A spraying drone's boom hangs from a 10 mm rod under each side motor mount. We need the small guide that holds this rod; two stand in line under each mount, 67 mm apart. The rod's axis runs 7 mm below the flat underside of the mount's 1.5 mm cover. The rod must slide in and out by hand along its axis each time the boom is fitted, even when dirty. For fixing, each guide has two M3 threads above the cover, 14.5 mm either side of the rod's axis and 8 mm deep. The mount is 38 mm wide, and the corners of its outer end are rounded to 3 mm; the outer guide's threads lie 5 mm in from that end. The guide should not stick out beyond the mount. A knock at the boom's tip puts up to 80 N on one guide, up or down. Volume: 800 a year.

Eighty newtons is little, so easy sliding and simple cutting set the shape. The guide is one profile, 10 mm long, milled in 6061-T6: outline and bore from one side, then faced to length. The two screw holes run across the profile and are drilled in a third clamping.

The bore is 10.2 mm, which gives the rod 0.2 mm of play through two guides in line. Both ends have a 0.5 mm chamfer so that the rod finds its way in. The ring round it is 16 mm across, with a 2.9 mm wall. Above the rod, 1.9 mm remains below the flat face that meets the cover.

A flange 38 mm wide and 2.5 mm thick matches the mount's width. At the mount's rounded end, however, square corners on the outer guide would stick out by 1.2 mm. The flange's four corners, seen from the cover, are therefore rounded to 3 mm like the mount's; they are milled in the same clamping as the screw holes. Its two 3.4 mm holes use the threads given, so an M3 x 10 screw passes flange and cover and still has 6 mm of thread. The fillets between ring and flange are 3.2 mm, which just leaves the screw heads a flat seat.

CAD program (CadQuery, mm):

```python
"""Rod eye, drawn on its end: the rod's axis is z, and the cover's underside lies at y = 7."""

import cadquery as cq

SIDES = (1, -1)
M3_CLEAR = 3.4
LEAD_IN = 0.5
MOUNT_W = 38
MOUNT_CORNER = 3
MOUNT_H = 30
COVER_T = 1.5
COVER_Y = 14.5
ROD_DROP = 23.5
EYE_L, EYE_D, EYE_BORE, EYE_FLANGE, EYE_FILLET = 10, 16, 10.2, 2.5, 3.2
EYE_TOP = ROD_DROP - MOUNT_H / 2 - COVER_T


def eye_profile():
    r, w, y = EYE_D / 2, MOUNT_W / 2, EYE_TOP - EYE_FLANGE
    return (
        cq.Workplane("XY")
        .moveTo(-r, 0)
        .threePointArc((0, -r), (r, 0))
        .lineTo(r, y)
        .lineTo(w, y)
        .lineTo(w, EYE_TOP)
        .lineTo(-w, EYE_TOP)
        .lineTo(-w, y)
        .lineTo(-r, y)
        .close()
    )


eye = eye_profile().extrude(EYE_L)
eye = (
    eye.edges("|Z")
    .filter(lambda e: abs(e.Center().y - EYE_TOP + EYE_FLANGE) < 0.01 and abs(e.Center().x) < EYE_D)
    .fillet(EYE_FILLET)
)
eye = eye.edges("|Y").filter(lambda e: abs(e.Center().x) > EYE_D).fillet(MOUNT_CORNER)  # the flange's corners follow the mount's rounded end
eye = eye.cut(cq.Workplane("XY").circle(EYE_BORE / 2).extrude(EYE_L))
eye = eye.edges("%CIRCLE").filter(lambda e: abs(e.radius() - EYE_BORE / 2) < 0.01).chamfer(LEAD_IN)

screws = (
    cq.Workplane("XZ")
    .pushPoints([(s * COVER_Y, EYE_L / 2) for s in SIDES])
    .circle(M3_CLEAR / 2)
    .extrude(-EYE_D)
)

result = eye.cut(screws)
```
